- The base of a folding wire dog crate needs seven lengthwise members. Five lie on the ground as skids under the floor; two are the side rims on which the long walls hinge.
- Measured from the crate's middle, all seven cross 4 mm wires at ±73, ±219 and ±298.5 mm, and are joined to each.
- On a rim, three hinge sleeves, each 27.5 mm wide, are centred at 0 and ±274.5 mm. They close round a 4 mm wire.
- A dog pushing on the door pulls a rim outward with about 60 N, shared by the three sleeves. The skids pass 150 N from the floor to the ground.
- Exposed to urine and washing; hands and floors touch it.
- 350,000 a year.

The sleeves fix a rim at 4 mm. The worst place is the middle sleeve, halfway between two supports 146 mm apart: 20 N x 146 / 4 = 730 N·mm, or 116 MPa in 4 mm wire. S355 yields at 355 MPa.

The skids need less, since they lie on the ground. Still, they cross the same wires at the same places, so one rod does both jobs, and the shop cuts and stocks a single piece.

It is steel wire, straightened from coil and cut to 601 mm. That brings each end level with the outer face of the last cross wire: the weld has the full width of both wires, and nothing stands out. The ends are chamfered 0.3 mm for hands and floors. Zinc plating follows once the base is welded.

The model, in FreeCAD:

```python
"""Base rod. Serves as rim, on which a wall is hinged, and as skid under the floor."""

import FreeCAD as App
import Part
from FreeCAD import Vector

FRAME = 4
CHAMFER = 0.3
SLOT_Y = 298.5

end = SLOT_Y + FRAME / 2

rod = Part.makeCylinder(FRAME / 2, 2 * end, Vector(0, -end, 0), Vector(0, 1, 0))
rims = [edge for edge in rod.Edges if isinstance(edge.Curve, Part.Circle)]
result = rod.makeChamfer(CHAMFER, rims)

Part.show(result)
```
